Between the steering lever and each front wheel of an indoor robot runs a link whose two ball centres are 106.5 mm apart, and this is its middle piece, needed 400 times a year. At each end it screws into a bought M4 rod end, whose thread begins 20 mm from the ball's centre and may be filled to 12 mm from it, and a lock nut 2.2 mm high secures it. The link is pushed and pulled with up to 1,050 N when a wheel is jammed, and it hangs open under the robot, where it picks up dust and floor cleaner.

Thrust decides here. A straight 4 mm rod, hinged at balls 106.5 mm apart, buckles at π² × 193,000 × 12.6 / 106.5² = 2,100 N, twice the worst push. So the rod can have the thread's own diameter all along, and nothing has to be turned down.

Its length follows from the rod ends: 106.5 − 2 × 12 = 82.5 mm would fill both, so I make it 82. That leaves about 8 mm of thread in each end, two diameters, and a little room to set the length before the nuts are locked.

It is turned from 303 stainless bar, which cuts cleanly and needs no coating that would spoil the fit of the threads. Both ends have a 0.4 mm chamfer to start the rod ends.

The part in CadQuery (millimetres):

```python
"""Tie rod."""

import cadquery as cq

LEFT = 1
LEAD_IN = 0.4
FRONT_Y = 38
KINGPIN_X = 100
ARM_BALL = (-12, 40, 48)  # from the kingpin: outward, back; and its height
SERVO_Y, HORN_Z = 98, 127
HORN_BALL = (18, -34)  # from the servo's shaft, level with the horn's top
ROD_D = 4
ROD_GAP = 12


def arm_ball(s):
    return cq.Vector(s * ARM_BALL[0], *ARM_BALL[1:]) + cq.Vector(s * KINGPIN_X, FRONT_Y, 0)


def horn_ball(s):
    return cq.Vector(s * HORN_BALL[0], HORN_BALL[1], HORN_Z) + cq.Vector(0, SERVO_Y, 0)


ROD_L = (arm_ball(LEFT) - horn_ball(LEFT)).Length
TIE_ROD_L = round(ROD_L - 2 * ROD_GAP)

result = (
    cq.Workplane("XY")
    .circle(ROD_D / 2)
    .extrude(TIE_ROD_L)
    .edges("%CIRCLE")
    .chamfer(LEAD_IN)
)
```
